This plate closes the end of a carriage and carries the adjustable stop of a tilting spray arm.

- It joins two side plates, each 6 mm thick and 25 mm high, with middle planes 25 mm either side of the centre. Each has two M3 threads in its end, 4.5 and 20.5 mm above the underside, that accept 8 mm of screw. M3 × 16 screws are in stock.
- The stop is an M4 screw, locked by a nut. Its axis lies 9 mm from the centre and 12.5 mm above the underside.
- The arm's lever presses on the screw with 85 N about once a minute. Movement here shows five times larger at the nozzle, where it should stay below 0.1 mm.
- Damp air; hands come near the corners.
- 100 pieces a year.

Both screw types lead to the same thickness. An M3 × 16 screw that may enter 8 mm leaves 8 mm for the plate, and 8 mm gives the M4 stop screw a thread twice its diameter long.

The outline is 56 × 25 mm, flush with the outsides of the side plates. Its four corners are broken by 1 mm for the hands. The 3.4 mm clearance holes keep 1.3 mm of metal to the plate's ends.

The stop lies off centre, so the moment is 85 × 16 × 34 / 50 = 925 N·mm. Through the M4 hole that makes 4 MPa. The plate bends about 0.002 mm, or 0.01 mm at the nozzle.

The part is milled from 6061. Outline and all holes are cut from the outer face in one set-up, which keeps the stop in place relative to the screws. Then the back is faced off, and the plate is anodised.

CAD program (build123d, mm):

```python
"""End plate."""

from typing import NamedTuple
from build123d import *

LEAD = 0.4  # lead-in of seats
SIDE_T = 6
SIDE_H = 25
SIDE_GAP = 44
END_T = 8
END_BREAK = 1
SIDE_IN, SIDE_OUT = SIDE_GAP / 2, SIDE_GAP / 2 + SIDE_T
SCREW_ROWS = (4.5, 20.5)
CYLINDER_Y, CYLINDER_Z = 9, SIDE_H / 2
PITCH = {3: 0.5, 4: 0.7, 5: 0.8, 6: 1}
CLEAR = {3: 3.4, 4: 4.5}
DRILL_POINT = 0.3
X = Vector(1, 0, 0)
DOWN = (Align.CENTER, Align.CENTER, Align.MAX)


class Bore(NamedTuple):
    at: tuple
    along: Vector
    d: float
    depth: float
    through: bool = True
    tap: int = 0
    tap_depth: float = 0
    ream: bool = False
    sink: tuple = ()  # diameter and depth of a counterbore


def clearance(m, at, along, depth, sink=0):
    return Bore(at, along, CLEAR[m], depth, sink=(2 * m, sink) if sink else ())


def tapped(m, at, along, depth):
    return Bore(at, along, m - PITCH[m], depth, tap=m, tap_depth=depth)


def seat(hole, lift=0):
    """The mouth of a hole, with z pointing out of it."""
    return Location(Plane(Vector(hole.at) - hole.along * lift, z_dir=-hole.along))


def drill(holes):
    """Cuts holes into the part that is being built."""
    for hole in holes:
        with Locations(seat(hole)):
            Cylinder(hole.d / 2, hole.depth, align=DOWN, mode=Mode.SUBTRACT)
            if hole.tap:
                Cylinder(hole.tap / 2, hole.tap_depth, align=DOWN, mode=Mode.SUBTRACT)
            if hole.sink:
                Cylinder(hole.sink[0] / 2, hole.sink[1], align=DOWN, mode=Mode.SUBTRACT)
            if hole.ream:
                Cone(hole.d / 2, hole.d / 2 + LEAD, LEAD, align=DOWN, mode=Mode.SUBTRACT)
            if not hole.through:
                with Locations((0, 0, -hole.depth)):
                    Cone(0, hole.d / 2, DRILL_POINT * hole.d, align=DOWN, mode=Mode.SUBTRACT)


END_HOLES = [clearance(3, (END_T, side * (SIDE_IN + SIDE_T / 2), z), -X, END_T) for side in (-1, 1) for z in SCREW_ROWS]
END_STOP_HOLE = tapped(4, (END_T, CYLINDER_Y, CYLINDER_Z), -X, END_T)


def end_outline():
    with BuildSketch(Plane.YZ) as outline:
        Rectangle(2 * SIDE_OUT, SIDE_H, align=(Align.CENTER, Align.MIN))
        chamfer(outline.vertices(), END_BREAK)
    return outline.sketch


with BuildPart() as plate:
    extrude(end_outline(), amount=END_T)
    drill([*END_HOLES, END_STOP_HOLE])

result = plate.part
```
